A robot's welding torch has a live brass tube inside an aluminium holder that must stay dead. Design the insulation between them. Positions run toward the wrist from the holder's nozzle end.

- Holder: bore 28 mm, 127 long. An M5 set screw comes through its wall at 48 mm.
- Tube: 21.9 mm across, ending at 156 mm. At the nozzle end it has a 29 mm collar, whose face stands 3 mm outside the holder.
- On the side opposite the set screw, an M4 screw in the tube at 138 mm must be reachable with a key. An insulating rubber boot then covers the sleeve from the holder to beyond the tube's far end.
- The tube carries 350 A at 35% duty and gets warm. Both joints may be bonded.
- The torch must neither turn nor slide in the holder.
- 400 a year.

Welding current must find no way from tube to holder, so the insulation covers the tube from its collar to within 0.2 mm of its far end, and passes beyond both ends of the holder. It is turned from phenolic laminate, which insulates, stays stiff when warm and machines cleanly.

The bore is 22 mm and the outside 27.9 mm, a wall of nearly 3 mm. Both joints have 0.05 mm a side for epoxy. At the nozzle end, a collar 42 mm across and 3 thick keeps the tube's collar off the holder. It adds 6.5 mm of surface beyond that collar's edge before the holder's side is reached. At the other end the sleeve stands 29 mm out of the holder.

A small flat, 6 mm long and 0.95 deep, takes the set screw, so the sleeve is held even if the bond fails. About 2 mm of phenolic remains under it. Opposite, a 4.2 mm hole lets the M4 screw and its key through to the tube. It bares live metal only 9 mm from the holder, so the boot must be back over it before the current is switched on.

The part in OpenSCAD (millimetres):

```openscad
// Insulating sleeve. Z runs from the wrist's centre toward the nozzle; the holder's nozzle end, the brief's zero, is at Z = 326.

$fn = 192;

NIP = 0.2;  // the sleeve ends this far short of the tube's far end

HOLDER_END = 326;
HOLDER_BORE = 28;
TUBE_D = 22;
TUBE_TOP = 170;
TUBE_COLLAR = 329;
COLLAR_R = 21;
BLOCK_SCREW_ZS = [268, 288];

SET_SCREW_Z = (BLOCK_SCREW_ZS[0] + BLOCK_SCREW_ZS[1]) / 2;
INSULATOR_TOP = TUBE_TOP + NIP;
GLUE_GAP = 0.05;
SLEEVE_FLAT = HOLDER_BORE / 2 - 1;
SLEEVE_FLAT_W = 6;
SLEEVE_R = HOLDER_BORE / 2 - GLUE_GAP;
END_CHAMFER = 1;
COLLAR_CHAMFER = 0.5;
INSULATOR = [
    [TUBE_D / 2, INSULATOR_TOP],
    [SLEEVE_R - END_CHAMFER, INSULATOR_TOP],
    [SLEEVE_R, INSULATOR_TOP + END_CHAMFER],
    [SLEEVE_R, HOLDER_END],
    [COLLAR_R, HOLDER_END],
    [COLLAR_R, TUBE_COLLAR - COLLAR_CHAMFER],
    [COLLAR_R - COLLAR_CHAMFER, TUBE_COLLAR],
    [TUBE_D / 2 + COLLAR_CHAMFER, TUBE_COLLAR],
    [TUBE_D / 2, TUBE_COLLAR - COLLAR_CHAMFER]
];
LOCK_Z = TUBE_TOP + 18;
LOCK_D = 4.2;

module set_screw_flat() {
    translate([-SLEEVE_FLAT - 2, -10, SET_SCREW_Z - SLEEVE_FLAT_W / 2])
        cube([2, 20, SLEEVE_FLAT_W]);
}

module lock_way() {
    translate([TUBE_D / 2 - 1, 0, LOCK_Z])
        rotate([0, 90, 0])
            cylinder(d = LOCK_D, h = (HOLDER_BORE - TUBE_D) / 2 + 1);
}

module sleeve() {
    difference() {
        rotate_extrude() polygon(INSULATOR);
        set_screw_flat();
        lock_way();
    }
}

sleeve();
```
